One of two fingers of an air gripper; it carries the customer's jaw. Origin: middle of the tip's inner edge, x outward, y across, z up. 8,000 a year.

- Held shafts at y -9.1, z 38 and y 10, z 25.5. Each bears on a hardened washer, 10 x 1.4 mm, flush with the inner face. Its M4 stem ends at x = 12.
- Each stem takes a spring washer and a 7 mm nut, 5 mm high together, clamping with 1,500 N. A socket must reach the nut.
- Two other shafts, 5.96 mm across, slide freely past at y 9.1, z 38 and y -10, z 25.5.
- Jaw screws: M4 at y ±10, z 7.
- The machine's mounting plate lies at z = 46.
- The jaw is loaded with 14 N along x at z = -25.
- Keep it light, as it starts and stops 40 times a minute.

A flat plate does the job, and aluminium keeps it light. It is sawn 34 mm wide from a stepped 6063-T6 extrusion, then milled from both faces and anodised.

It is 45.5 mm high, which clears the mounting plate by 0.5 mm, and 10 mm thick. The lowest 15 mm is 7 mm thick. There the load gives 14 x 40 = 560 N mm, or 2 MPa.

The nuts sit in recesses 12 mm wide and 4 mm deep, room for a thin socket, and end at x = 11, inside the stems' length. Opposite them, 1.4 mm recesses take the washers flush. The web between is 4.6 mm, and the washer spreads 1,500 N to 25 MPa on it.

The passing shafts get 8 mm holes, with 1 mm of air all round, so they never rub. The weakest level is z = 25.5, where hole and recess leave 14 mm of full thickness. It sees about 3 MPa.

The model, in build123d:

```python
"""Finger."""

from math import radians, tan
from build123d import *

overall_height = 46
edge_break = 0.3
rack_y, rack_drop = 9.1, 8
rod_y, rod_drop = 10, 20.5
drill_point = 140
mouth_chamfer = 0.3
finger_width, finger_height, finger_thickness = 34, 45.5, 10
step_height, step_thickness = 15, 7
jaw_thread, jaw_pitch, jaw_height = 4, 20, 7
passing_d, nut_recess_d = 8, 12
stem_hole_d, nut_recess_depth = 4.2, 4
washer_d = 10
washer_thickness = 1.4
washer_recess_d = washer_d + 0.2
rack_z, rod_z = overall_height - rack_drop, overall_height - rod_drop
held_shafts = [(-rack_y, rack_z), (rod_y, rod_z)]
passing_shafts = [(rack_y, rack_z), (-rod_y, rod_z)]


def point_length(d, angle=drill_point):
    return d / 2 / tan(radians(angle / 2))


def drill(d, depth, sink_d=None, angle=drill_point):
    """The room of a drilled hole, down from z = 0: full size to depth, then the drill's point; sink_d countersinks it."""
    mouth = [(sink_d / 2, 0), (d / 2, (d - sink_d) / 2)] if sink_d else [(d / 2, 0)]
    with BuildPart(mode=Mode.PRIVATE) as room:
        with BuildSketch(Plane.XZ):
            Polygon((0, 0), *mouth, (d / 2, -depth), (0, -depth - point_length(d, angle)), align=None)
        revolve(axis=Axis.Z)
    return room.part


def countersink(d):
    """What a lead-in chamfer takes off the mouth of a hole."""
    return drill(d, 2 * mouth_chamfer, d + 2 * mouth_chamfer, 180)


def finger_section():
    """The stepped extrusion, as (thickness, height) corners."""
    return [(0, 0), (step_thickness, 0), (step_thickness, step_height), (finger_thickness, step_height), (finger_thickness, finger_height), (0, finger_height)]


with BuildPart() as finger:
    with BuildSketch(Plane.XZ):
        Polygon(*finger_section(), align=None)
    extrude(amount=finger_width / 2, both=True)
    step_root = finger.edges().filter_by(Axis.Y).sort_by_distance((step_thickness, 0, step_height))[0]
    chamfer(finger.edges() - [step_root], edge_break)

    # Outer face: nut recesses, and the holes that the other finger's shafts pass
    with Locations(Plane.YZ.offset(finger_thickness)):
        with Locations(*held_shafts):
            add(drill(nut_recess_d, nut_recess_depth, nut_recess_d + 2 * mouth_chamfer, 180), mode=Mode.SUBTRACT)
            Hole(stem_hole_d / 2, finger_thickness)
        with Locations(*passing_shafts):
            CounterSinkHole(passing_d / 2, passing_d / 2 + mouth_chamfer, finger_thickness, 90)
    with Locations(Plane.YZ.offset(step_thickness)):
        with Locations((-jaw_pitch / 2, jaw_height), (jaw_pitch / 2, jaw_height)):
            CounterSinkHole(jaw_thread / 2, jaw_thread / 2 + mouth_chamfer, step_thickness, 90)

    # Inner face: washer recesses and chamfers
    with Locations(Plane((0, 0, 0), x_dir=(0, -1, 0), z_dir=(-1, 0, 0))):
        with Locations(*[(-y, z) for y, z in held_shafts]):
            add(drill(washer_recess_d, washer_thickness, washer_recess_d + 2 * mouth_chamfer, 180), mode=Mode.SUBTRACT)
            with Locations((0, 0, -washer_thickness)):
                add(countersink(stem_hole_d), mode=Mode.SUBTRACT)
        with Locations(*[(-y, z) for y, z in passing_shafts]):
            add(countersink(passing_d), mode=Mode.SUBTRACT)
        with Locations((-jaw_pitch / 2, jaw_height), (jaw_pitch / 2, jaw_height)):
            add(countersink(jaw_thread), mode=Mode.SUBTRACT)

result = finger.part
```
